- Body of a camera slider's carriage, carrying 7 kg. Datum: midway between two rails at y = ±50 mm, on their axes' plane; z up.
- Four roller stacks at x = ±33, y = ±28.5 mm end at z = 14.5 mm in rings 12.5 mm across with an 8.1 mm bore. M5 screws reach 7.5 mm further and clamp with 5 kN.
- Camera stud: 3/8"-16, in the centre. Upright, a rope passes under it with its top at z = 8.3 mm.
- Cork pad: 84 mm across, 3 mm thick, top at z = 29.7 mm.
- Brake pin: 3 × 28 mm, along x at y = −59.5, z = 20.2 mm, inserted from below. Its lever is 18 mm wide, and the brake pushes the pin up with 190 N. Closed, the lever's two heels stop against the plate at y = −51.9, z = 19.0 mm, pushing toward +y and 50° upward.
- A cover closes the underside at z = 16.7 mm with six M3 × 6 screws.
- A level, 10 × 5 mm, and an anchor hole for 3 mm rope.
- 5,000 a year, outdoors.

Bosses, ribs and pockets make this a die casting in A380, powder coated. The brake pin's slots are masked: powder of about 0.07 mm a side would close their 3.1 mm to 2.96 mm, too narrow for the pin. The roller seats, cast 0.3 mm proud, are then faced to z = 14.5 mm, drilled and tapped in one set-up. Facing also takes off the powder, which would creep under 5 kN and slacken the screws.

The plate is about 120 mm square, with a nose over the front rail for the brake. Its skin is 2.2 mm thick. Left solid, the plate beside the brake would be about 8 mm thick and would cast with pores and sink marks, so it is cored from below to walls of about 2.2 mm. Metal is left only round the pin's slots, the heels' stop and the level; it is thickest at the stop, about 6 mm. Ribs of 1.6 mm run through the roller bosses and the centre, which ties the loaded points together.

Each roller boss is 13 mm across. The ring bears on 71 mm², so 5 kN makes 70 MPa. The M5 threads are 8.8 mm deep, for 7.5 mm of screw.

The centre boss reaches down to z = 10.2 mm. It gives the camera stud 16.5 mm of thread and still clears the rope by about 2 mm.

The brake pin lies in slots open below. The brake pushes it up against solid metal, so the cover's screws do not carry that force. The pad sits in a recess and stands 2.5 mm proud of its rim.

The part in CadQuery (millimetres):

```python
"""Carriage plate."""

import math
import cadquery as cq

DRAFT_OUT, DRAFT_IN, CORNER_R = 1.5, 3, 0.6  # die castings
PLATE_SIZE, PLATE_BULGE, PLATE_CORNER_R = 120, 2, 24
PLATE_BOTTOM, PLATE_TOP, PLATE_DOME_R, PLATE_EDGE_R = 16.7, 29.8, 350, 0.6
NOSE_Y, NOSE_HALF, NOSE_FLARE, NOSE_BLEND_R, NOSE_R = -68.5, 16, 36, 16, 3
NOTCH_HALF, NOTCH_Y = 9.6, -54.5
PAD_SEAT_D = 85
PAD_SEAT_Z = 26.7
ROPE_HOLE_X, ROPE_HOLE_D = -54.5, 5.2
LEVEL_AT = (22.5, -49.5)
LEVEL_D = 10
LEVEL_Z = 18.8
PLATE_WALL, RIB_T = 2.2, 1.6
HUB_BOSS_D, HUB_BOSS_Z = 15, 10.2  # tapped 3/8"-16 UNC; the counterweight's rope passes under it
AXLE_BOSS_D, AXLE_TAP_DEPTH, AXLE_DRILL_DEPTH = 13, 8.8, 10.2
COVER_BOSS_D, COVER_TAP_DEPTH, COVER_DRILL_DEPTH = 6.5, 5.5, 6.5
COVER_SCREWS = [(-13, -39), (13, -39), (46, 0), (13, 39), (-13, 39), (-44, 0)]
WINDOW_REAR = -49.8
BRAKE_Y = -59.5
BRAKE_Z = 20.2
BRAKE_ARM = 6.8
BRAKE_ARM_ANGLE = 35
BRAKE_DRAFT = 0.9
HEEL_REACH = 5.8
HEEL_ANGLE = 50
BRAKE_PIN_D = 3
BRAKE_PIN_LENGTH = 28
BRAKE_FORK = 10.6
# cores beside the brake: a pocket clear of the heels' stop and the pin's slot, and a small one in the cheek in front of the slot
BRAKE_CORE = [(11.8, -49.8), (11.8, -55.6), (16.6, -55.6), (16.6, -62.4), (26, -57), (32.2, -57), (32.2, -49.8)]
CHEEK_CORE_X, CHEEK_CORE_Y, CHEEK_CORE_D = 14, -64.9, 2.4
ROLLER_X = 33
ROLLER_Y = 28.5
ROLLER_H = 25
SEAT_RING_H = 2
LARGE_THREAD = 9.525
AXLE_SEAT_Z = ROLLER_H / 2 + SEAT_RING_H
AXLES = [(x, y) for y in (-ROLLER_Y, ROLLER_Y) for x in (-ROLLER_X, ROLLER_X)]
FAR = 100


def tan(degrees):
    return math.tan(math.radians(degrees))


def polar(r, degrees, about=(0, 0)):
    return (about[0] + r * math.cos(math.radians(degrees)), about[1] + r * math.sin(math.radians(degrees)))


def within(x, y_min, y_max):
    """Selects what lies between -x and x, and between y_min and y_max."""
    return cq.selectors.BoxSelector((-x, y_min, -1), (x, y_max, 1))


def turned(points):
    """A solid of revolution about Z through the points (radius, z)."""
    return cq.Workplane("XZ").polyline(points).close().revolve(360, (0, 0, 0), (0, 1, 0))


def drafted(outline, height, angle):
    """An upright prism on the outline, from the plate's bottom, whose walls lean inward by the angle."""
    return cq.Workplane("XY", origin=(0, 0, PLATE_BOTTOM)).placeSketch(outline).extrude(height, taper=angle)


def inside_corners(hollow):
    """The sharp edges of a cored hollow, but for those round its mouth, which is its lowest face."""
    walls = hollow.faces().filter(lambda f: abs(f.normalAt().z) < 0.1)
    return walls.edges().filter(lambda e: min(e.startPoint().z, e.endPoint().z) > PLATE_BOTTOM + 0.1)


def core(outline, depth, under, radius=CORNER_R):
    """A cored hollow with drafted walls and round corners, whose roof follows what lies over it."""
    hollow = drafted(outline, depth, DRAFT_IN).intersect(under)
    return inside_corners(hollow).fillet(radius)


def peg(d, start, end, draft):
    """A drafted round, d across at z = start, that grows toward z = end."""
    return turned([(0, start), (d / 2, start), (d / 2 + abs(end - start) * tan(draft), end), (0, end)])


def tapped_hole(d, pitch, tap_depth, drill_depth):
    """A blind tapped hole from z = 0 upward, with the drill's point."""
    r = (d - pitch) / 2
    return turned([(0, -1), (d / 2, -1), (d / 2, tap_depth), (r, tap_depth), (r, drill_depth), (0, drill_depth + r * tan(20))])


def plate_outline(inset=0):
    half, front, wide = PLATE_SIZE / 2 - PLATE_BULGE - inset, NOSE_Y + inset, NOSE_HALF - inset / 2
    crest = half + PLATE_BULGE
    square = (
        cq.Workplane("XY")
        .moveTo(-half, -half)
        .threePointArc((0, -crest), (half, -half))
        .threePointArc((crest, 0), (half, half))
        .threePointArc((0, crest), (-half, half))
        .threePointArc((-crest, 0), (-half, -half))
        .close()
        .val()
    )
    root = wide + 2 * NOSE_BLEND_R * tan(NOSE_FLARE), front + 2 * NOSE_BLEND_R
    return (
        cq.Sketch()
        .face(square)
        .vertices()
        .fillet(PLATE_CORNER_R - inset)
        .reset()
        .polygon([(-wide, front), (wide, front), root, (-root[0], root[1]), (-wide, front)])
        .clean()
        .reset()
        .vertices(within(wide + 10, front + 1, 0))
        .fillet(NOSE_BLEND_R + inset)
        .reset()
        .vertices("<Y")
        .fillet(NOSE_R - inset)
        .reset()
    )


def notch():
    return cq.Sketch().push([(0, NOTCH_Y - 15)]).rect(2 * NOTCH_HALF, 30).reset().vertices().fillet(1.5).reset()


def plate_skin():
    """The plate as it looks from above."""
    height = PLATE_TOP - PLATE_BOTTOM + 1
    dome = (
        cq.Workplane("XY")
        .sphere(PLATE_DOME_R)
        .rotate((0, 0, 0), (0, 1, 0), 90)
        .translate((0, 0, PLATE_TOP - PLATE_DOME_R))
    )
    skin = drafted(plate_outline(), height, 2 * DRAFT_OUT).intersect(dome)
    skin = skin.faces(">Z").edges().fillet(PLATE_EDGE_R)
    # the nose rolls off toward the rail
    top = PLATE_TOP - (NOSE_Y + 2 * NOSE_R) ** 2 / (2 * PLATE_DOME_R)
    roll = (
        cq.Workplane("YZ")
        .moveTo(NOSE_Y - 0.2, top - NOSE_R - 1.5)
        .radiusArc((NOSE_Y + 1.5 * NOSE_R, top + 0.1), 1.7 * NOSE_R)
        .lineTo(NOSE_Y - 0.2, PLATE_TOP)
        .close()
        .extrude(FAR, both=True)
    )
    skin = skin.cut(roll)
    # seat of the pad, pocket of the level, rope hole and notch of the brake
    skin = (
        skin.cut(peg(PAD_SEAT_D, PAD_SEAT_Z, PLATE_TOP + 1, 2 * DRAFT_IN))
        .cut(peg(LEVEL_D + 0.2, LEVEL_Z, PLATE_TOP, DRAFT_IN + 1).translate((*LEVEL_AT, 0)))
        .cut(peg(ROPE_HOLE_D, PLATE_BOTTOM, PLATE_TOP + 1, DRAFT_IN).translate((ROPE_HOLE_X, 0, 0)))
    )
    mouths = [
        wire
        for face in skin.faces("%SPHERE").vals()
        for wire in face.innerWires()
        if wire.Length() < PAD_SEAT_D
    ]
    skin = skin.newObject([edge for wire in mouths for edge in wire.Edges()]).fillet(PLATE_EDGE_R)
    return skin.cut(drafted(notch(), height, -DRAFT_IN))


def plate_pockets():
    """The cells between the ribs of the underside."""
    cells = (
        plate_outline(PLATE_WALL)
        .push([(0, WINDOW_REAR + RIB_T - 15)])
        .rect(2 * ROLLER_X, 30, mode="s")
        .reset()
        .push([(0, BRAKE_Y + PLATE_WALL - 15)])
        .rect(2 * FAR, 30, mode="s")
        .reset()
        .push([(-ROLLER_X, 0), (0, 0), (ROLLER_X, 0)])
        .rect(RIB_T, 2 * FAR, mode="s")
        .reset()
        .push([(0, -ROLLER_Y), (0, 0), (0, ROLLER_Y)])
        .rect(2 * FAR, RIB_T, mode="s")
        .reset()
        .clean()
        .vertices(within(ROLLER_X + RIB_T, -FAR, FAR) + within(FAR, -ROLLER_Y - RIB_T, ROLLER_Y + RIB_T))
        .fillet(PLATE_WALL)
        .reset()
    )
    # their roofs are flat under the pad's seat, and follow the dome beyond it
    flat_z, bend_r = PAD_SEAT_Z - PLATE_WALL, 20
    dome_r, dome_z = PLATE_DOME_R - PLATE_WALL, PLATE_TOP - PLATE_DOME_R
    bend_h = flat_z - bend_r - dome_z
    bend_x = math.sqrt((dome_r - bend_r) ** 2 - bend_h**2)
    reach = dome_r / (dome_r - bend_r)
    roof = (
        cq.Workplane("XZ")
        .moveTo(0, 0)
        .lineTo(0, flat_z)
        .lineTo(bend_x, flat_z)
        .tangentArcPoint((bend_x * reach, dome_z + bend_h * reach), relative=False)
        .tangentArcPoint((FAR, dome_z + math.sqrt(dome_r**2 - FAR**2)), relative=False)
        .lineTo(FAR, 0)
        .close()
        .revolve(360, (0, 0, 0), (0, 1, 0))
    )
    bosses = [(LEVEL_AT, LEVEL_D + 4), ((ROPE_HOLE_X, 0), ROPE_HOLE_D + 4), *((place, COVER_BOSS_D) for place in COVER_SCREWS)]
    beside = cq.Sketch().polygon([*BRAKE_CORE, BRAKE_CORE[0]]).vertices().fillet(2).reset()
    # one on each side of the brake
    pockets = core(beside, PLATE_TOP - PLATE_BOTTOM, roof)
    pockets = pockets.union(pockets.mirror("YZ"))
    for cell in cells:
        pockets = pockets.union(core(cq.Sketch().face(cell.outerWire()), PLATE_TOP - PLATE_BOTTOM, roof))
    for place, d in bosses:
        pockets = pockets.cut(peg(d, PLATE_BOTTOM - 1, PLATE_TOP, DRAFT_IN).translate((*place, 0)))
    return pockets


def pin_slot():
    """The brake's pin lies in the cheeks from below."""
    r = BRAKE_PIN_D / 2 + 0.05
    bottom = PLATE_BOTTOM - 1
    flare = (BRAKE_Z - bottom) * tan(DRAFT_IN)
    half = (BRAKE_PIN_LENGTH + 1) / 2
    length = (
        cq.Workplane("XZ")
        .polyline([
            (-half, bottom),
            (half, bottom),
            (half - 8 * tan(DRAFT_IN), bottom + 8),
            (-half + 8 * tan(DRAFT_IN), bottom + 8),
        ])
        .close()
        .extrude(FAR, both=True)
    )
    return (
        cq.Workplane("YZ")
        .moveTo(BRAKE_Y - r, BRAKE_Z)
        .threePointArc((BRAKE_Y, BRAKE_Z + r), (BRAKE_Y + r, BRAKE_Z))
        .lineTo(BRAKE_Y + r + flare, bottom)
        .lineTo(BRAKE_Y - r - flare, bottom)
        .close()
        .extrude(FAR, both=True)
        .intersect(length)
    )


BRAKE_EYE = polar(BRAKE_ARM, BRAKE_ARM_ANGLE - 90)


def heel_seat():
    """The slope under the back of the notch, which the brake lever's heels stop on."""
    y, z = polar(HEEL_REACH - BRAKE_FORK / 2 * tan(BRAKE_DRAFT), HEEL_ANGLE, BRAKE_EYE)
    mouth = cq.Sketch().push([(0, WINDOW_REAR + 0.5 - 3.5)]).rect(2 * NOTCH_HALF, 7).reset()
    slope = cq.Plane(origin=(0, BRAKE_Y + y, BRAKE_Z + z), xDir=(1, 0, 0), normal=(0, *polar(1, HEEL_ANGLE)))
    return drafted(mouth, 8, DRAFT_IN).cut(cq.Workplane(slope).rect(FAR, FAR).extrude(FAR))


def plate_casting():
    casting = plate_skin().cut(pin_slot()).cut(heel_seat()).cut(plate_pockets())
    # the cheeks are cored in front of the pin's slots too
    cheek_core = peg(CHEEK_CORE_D, BRAKE_Z + 0.5, PLATE_BOTTOM - 1, DRAFT_IN)
    for x in (-CHEEK_CORE_X, CHEEK_CORE_X):
        casting = casting.cut(cheek_core.translate((x, CHEEK_CORE_Y, 0)))
    # bosses of the camera screw and the rollers
    axle_boss = peg(AXLE_BOSS_D, AXLE_SEAT_Z, PAD_SEAT_Z - 1.5, DRAFT_IN)
    casting = casting.union(peg(HUB_BOSS_D, HUB_BOSS_Z, PAD_SEAT_Z - 1, DRAFT_IN))
    for place in AXLES:
        casting = casting.union(axle_boss.translate((*place, 0)))
    return casting


plate = plate_casting().cut(cq.Workplane("XY").circle(LARGE_THREAD / 2).extrude(PLATE_TOP))
for x, y in AXLES:
    plate = plate.cut(tapped_hole(5, 0.8, AXLE_TAP_DEPTH, AXLE_DRILL_DEPTH).translate((x, y, AXLE_SEAT_Z)))
for x, y in COVER_SCREWS:
    plate = plate.cut(tapped_hole(3, 0.5, COVER_TAP_DEPTH, COVER_DRILL_DEPTH).translate((x, y, PLATE_BOTTOM)))

result = plate
```
